Behind the service door of a disinfection robot, the tank's drain hose is stowed upright until someone lets it down to empty the tank. Something has to keep it there.
- Hose: silicone, 16 mm outside, 12 mm inside. Its axis runs upright, 26.6 mm off the tank's flat rear wall.
- Tank: HDPE with a 4 mm wall, which must not be pierced.
- The door's inner edge is 63 mm from that wall.
- Staff pull the hose out and push it back by hand, with gloves on, every day.
- Drips of hypochlorous acid or hydrogen peroxide.
- We need 200 a year. The only load is the wet hose and the pull of a hand.

The wall can't be drilled, so the holder is welded to it, and that settles the material: HDPE on HDPE.

I saw it from 25.4 × 9.5 mm flat bar, 35.6 mm long, and mill the seat and its mouth. One end is the welding face. The seat's centre lies 26.6 mm from it, so the hose stands straight.

The seat is 15.6 mm across, 0.4 mm under the hose, for a light grip that stops it from sliding down. The mouth is 13 mm wide: the soft hose flattens by 3 mm as it goes in and can't fall out by itself. The mouth faces the door, where the hand comes from. Jaws 4.9 mm thick beside the seat are stiff enough that the hose gives, not the holder.

The part in CadQuery (millimetres):

```python
"""Hose holder. Welded to the tank; the drain hose clips into it."""

import cadquery as cq

DRAIN_SEAL_SQUEEZED = 1.6
VALVE_CENTRE = 13
DRAIN_HOSE = (16, 12)
HOLDER = (25.4, 9.525)
DRAIN_BOSS_H = 12
HOSE_STANDS_OFF = DRAIN_BOSS_H + DRAIN_SEAL_SQUEEZED + VALVE_CENTRE
HOLDER_SEAT, HOLDER_MOUTH = DRAIN_HOSE[0] - 0.4, DRAIN_HOSE[0] - 3

seat = cq.Workplane("XY", origin=(0, HOSE_STANDS_OFF, 0)).circle(HOLDER_SEAT / 2).extrude(HOLDER[1])
mouth = cq.Workplane("XY", origin=(0, HOSE_STANDS_OFF, 0)).box(
    HOLDER_MOUTH, 10, HOLDER[1], centered=(True, False, False)
)

result = (
    cq.Workplane("XY")
    .box(HOLDER[0], HOSE_STANDS_OFF + 9, HOLDER[1], centered=(True, False, False))
    .cut(seat.union(mouth))
)
```
